A gas nozzle tilts between two upright side plates that stand on a valve block. Design the plate; both sides should use the same one.

Positions are from the tilt axis:
- A flanged bush, 22 mm outside and 9 mm long, is pressed in on the axis.
- The block's side face runs from 93.5 to 138 mm below the axis and ends 32 mm behind it.
- Around a point 115.8 mm below, the block has M8 threads at (-18, -10) and (18, 10), and 6 mm dowels standing 9.5 mm out at (-18, 10) and (18, -10).
- An angle sensor, 64 mm across, takes M4 screws 25 mm to each side of the axis.
- A 10 mm stop pin crosses 63 mm below.
- Loads at the axis: 160 N sideways, 250 N fore and aft, 360 N upward.
- Outdoors; two a year.

The two bushes must line up across the nozzle. The dowels place the plate only roughly: their holes are reamed to 6.1 mm, and 0.1 mm of play over dowels 41 mm apart lets the bush swing 0.1 / 41 × 116 = 0.28 mm to each side, more than a shaft's running play. So the nozzle's shaft goes through both bushes before the screws are tightened. At 16 N m each screw clamps with about 10 kN, and with a friction of 0.15 the two hold 2 × 10 kN × 0.15 × 20.6 mm = 62 N m, against 250 N × 116 mm = 29 N m from the fore and aft load.

Aluminium plate of 9.53 mm takes the full length of the bush, matches the dowels' height and gives the M4 screws two diameters of thread. Sideways load is the harder one: 160 N × 106 mm at the upper row of holes is 17 N m on 710 mm³, or 24 MPa.

The stem is 62 mm wide, so it ends 1 mm inside the block's rear face, and it stops 3 mm short of the block's underside. The head is a 100 mm round, with room for the sensor's flange. A 10.3 mm hole passes the stop pin.

The hole patterns let one laser-cut plate serve on either side. Bores are drilled and reamed afterwards.

The model, in CadQuery:

```python
"""Cheek."""

import cadquery as cq

PLATE_3_8 = 9.53
CLEAR = {3: 3.4, 4: 4.5, 5: 5.5, 6: 6.6, 8: 9, 10: 11, 12: 13.5, 14: 16, 16: 17.5}
SIDES = (-1, 1)  # near and far, or rear and front
NECK_TOP = 1450
PIN_D = 10
SPOOL_H = 30
MANIFOLD_Z = NECK_TOP + SPOOL_H
MANIFOLD_H = 44.45
PORT_Z = MANIFOLD_Z + MANIFOLD_H / 2
TILT_Z = 1618
BUSH_D = 22
CHEEK_R = 50
CHEEK_W = 62
CHEEK_FOOT = MANIFOLD_Z + 3
CHEEK_PATTERN = (18, 10)
POT_SCREW_R = 25
TILT_STOP_DROP = 63


def spread(centre, points):
    return [(centre[0] + x, centre[1] + y) for x, y in points]


CHEEK_SCREWS = [(k * CHEEK_PATTERN[0], k * CHEEK_PATTERN[1]) for k in SIDES]
CHEEK_DOWELS = [(k * CHEEK_PATTERN[0], -k * CHEEK_PATTERN[1]) for k in SIDES]
DOWEL_HOLE = 6.1
POT_SCREWS, TILT_STOP_HOLE = [(side * POT_SCREW_R, 0) for side in SIDES], PIN_D + 0.3


def make_cheek():
    """Origin on the tilt axis, y up."""
    drop = TILT_Z - CHEEK_FOOT
    leg = (
        cq.Workplane("XY")
        .center(0, -drop / 2)
        .rect(CHEEK_W, drop)
        .extrude(PLATE_3_8)
    )
    return (
        cq.Workplane("XY")
        .circle(CHEEK_R)
        .extrude(PLATE_3_8)
        .union(leg)
        .edges("|Z")
        .filter(lambda e: e.Center().y < -10)
        .fillet(5)
        .faces(">Z")
        .workplane(origin=(0, 0, 0))
        .hole(BUSH_D)
        .pushPoints(spread((0, PORT_Z - TILT_Z), CHEEK_SCREWS))
        .hole(CLEAR[8])
        .pushPoints(spread((0, PORT_Z - TILT_Z), CHEEK_DOWELS))
        .hole(DOWEL_HOLE)
        .pushPoints(POT_SCREWS)
        .hole(4)
        .pushPoints([(0, -TILT_STOP_DROP)])
        .hole(TILT_STOP_HOLE)
    )


result = make_cheek()
```
